- Job: join the top of an insulator post to the latch that holds a fuse holder shut.
- Measure from the middle of the top face, x pointing away from the hinge post.
- A 36 mm glass-epoxy rod comes up to 15 mm below the top. Its rubber cover ends 46 mm below, and has a 39.5 mm seat down to 52 mm below.
- The latch hood is a steel channel, 49 mm wide inside, open towards the hinge. Its back wall's inner face is at x = 9 mm and starts 8 mm up. One M8 bolt, 19 mm up, holds it; its washer is 18 mm across.
- A copper bar and a contact leaf, together 5.2 mm thick, are clamped inside that wall. The bar then runs outward along the top face. The leaf leans towards the hinge from 32 mm up.
- The holder pushes the latch outward with 80 N, 107 mm up. A cable pulls the bar outward with 250 N, level with the top face.
- Outdoor use. 3,000 a year.

One bolt has to hold a tall hood upright and square, so the head needs an upright face as well as a rod socket. Both come in one drop forging of C45 steel, which is then machined, galvanised and crimped on the rod.

The lug is 48 mm wide inside the 49 mm hood. The hood's sides therefore stop it from turning on its single bolt by more than about 2.5°. That is still about 4 mm at the height of the holder's push, so the hood must be held upright while the bolt is tightened. The lug's face is at x = 3.8 mm, which leaves just the 5.2 mm for bar and leaf. It is 28 mm high: it backs the whole bolt washer, and ends 4 mm below the leaf's bend. The holder's push gives 80 N x 107 mm = 8.6 N·m at its foot. At 10 mm thick that is 11 MPa.

The flat top supports the bar. The socket is 37 mm deep; push and cable together load it with about 26 N·m, or 3 MPa. The neck, 52 mm across, leaves 8 mm of wall to crimp. A 40.5 mm lip, wet with neutral silicone sealant, stretches the rubber's seat and seals it.

CAD program (OpenSCAD, mm):

```openscad
// Latch head, as crimped on the rod. Before crimping, its socket and lip are 0.3 mm wider in diameter.

$fn = 96;

M8_HOLE = 8.5;
POST_HEIGHT = 465;
HEAD_DRAFT = 3;
STOCK = 1.2;
PARTING = 4;
TURNED_R = 1.5;
RUBBER_TO = 419;
HEAD_D = 77;
HEAD_T = 30;
NECK_D = 52;
RIB_D = 20;
RIB_Y = 32;
ROD_D = 36;
ROD_TO = 450;
LEAD_IN = 0.7;
LIP_D = 40.5;
HEAD_HEIGHT = 52;
NECK = POST_HEIGHT - RUBBER_TO;
BAR_T = 4;
LEAF_T = 1.2;
HOOD_W = 54;
HOOD_T = 2.5;
HOOD_BACK = 11.5;
HOOD_BOLT_Z = 19;
LUG_T = 10;
LUG_W = HOOD_W - 2 * HOOD_T - 1;
LUG_H = 28;
HOOD_IN = HOOD_BACK - HOOD_T;
LUG_FACE = HOOD_IN - BAR_T - LEAF_T;

FORGED_R = 3;
eps = 0.01;

// Centre of the fillet between the head and a rib, and its bearing from each.
fillet_y = (pow(HEAD_D / 2 + FORGED_R, 2) - pow(RIB_D / 2 + FORGED_R, 2) + RIB_Y * RIB_Y) / (2 * RIB_Y);
fillet_x = sqrt(pow(HEAD_D / 2 + FORGED_R, 2) - fillet_y * fillet_y);
from_head = atan2(fillet_y, fillet_x);
from_rib = atan2(fillet_y - RIB_Y, fillet_x);

// Points along an arc, without its end point.
function arc(centre, r, from, to, steps) =
    [for (i = [0 : steps - 1])
        let (a = from + (to - from) * i / steps)
        centre + r * [cos(a), sin(a)]];

// The head with its two ribs, seen from above and drawn in by inset.
function plan(inset) =
    let (half = concat(
        arc([0, 0], HEAD_D / 2 - inset, -from_head, from_head, 96),
        arc([fillet_x, fillet_y], FORGED_R + inset, 180 + from_head, 180 + from_rib, 12),
        arc([0, RIB_Y], RIB_D / 2 - inset, from_rib, 180 - from_rib, 32),
        arc([-fillet_x, fillet_y], FORGED_R + inset, -from_rib, -from_head, 12)))
    concat(half, [for (p = half) -p]);

// [inset, height above the parting line] on the rounded edge of a drafted side.
function rounded_edge(height, a) =
    [(height - FORGED_R) * tan(HEAD_DRAFT) + FORGED_R / cos(HEAD_DRAFT) - FORGED_R * cos(a),
     height - FORGED_R + FORGED_R * sin(a)];

// The thick head with its two ribs, widest at the parting line.
module head_forging() {
    steps = 16;
    angles = [for (i = [0 : steps]) HEAD_DRAFT + (90 - HEAD_DRAFT) * i / steps];
    layers = concat(
        [for (i = [steps : -1 : 0])
            let (e = rounded_edge(HEAD_T + STOCK - PARTING, angles[i])) [e[0], -PARTING - e[1]]],
        [[0, -PARTING]],
        [for (i = [0 : steps])
            let (e = rounded_edge(PARTING + STOCK, angles[i])) [e[0], -PARTING + e[1]]]);
    n = len(plan(0));
    top = len(layers) - 1;

    polyhedron(
        points = [for (layer = layers) for (p = plan(layer[0])) [p[0], p[1], layer[1]]],
        faces = concat(
            [[for (i = [0 : n - 1]) i]],
            [for (k = [0 : top - 1]) for (i = [0 : n - 1])
                let (j = (i + 1) % n)
                [k * n + i, (k + 1) * n + i, (k + 1) * n + j, k * n + j]],
            [[for (i = [n - 1 : -1 : 0]) top * n + i]]),
        convexity = 4);
}

module turned_head() {
    socket = ROD_D / 2;
    lip = LIP_D / 2;
    floor_z = ROD_TO - POST_HEIGHT;

    intersection() {
        rotate_extrude(convexity = 4)
            polygon(concat(
                [[0, 0], [0, floor_z], [socket, floor_z], [socket, LEAD_IN - HEAD_HEIGHT],
                 [socket + LEAD_IN, -HEAD_HEIGHT]],
                arc([lip - TURNED_R, TURNED_R - HEAD_HEIGHT], TURNED_R, -90, 0, 12),
                [[lip, TURNED_R - HEAD_HEIGHT], [lip, -NECK], [NECK_D / 2, -NECK]],
                arc([NECK_D / 2 + TURNED_R, -HEAD_T - TURNED_R], TURNED_R, 180, 90, 12),
                [[NECK_D / 2 + TURNED_R, -HEAD_T], [HEAD_D, -HEAD_T], [HEAD_D, 0]]));
        union() {
            head_forging();
            translate([0, 0, -HEAD_HEIGHT - 1])
                cylinder(r = NECK_D / 2 + TURNED_R, h = HEAD_HEIGHT);
        }
    }
}

difference() {
    union() {
        turned_head();
        translate([LUG_FACE - LUG_T, -LUG_W / 2, -1])
            cube([LUG_T, LUG_W, LUG_H + 1]);
    }
    translate([LUG_FACE - LUG_T - eps, 0, HOOD_BOLT_Z])
        rotate([0, 90, 0])
            cylinder(d = M8_HOLE, h = LUG_T + 2 * eps);
}
```
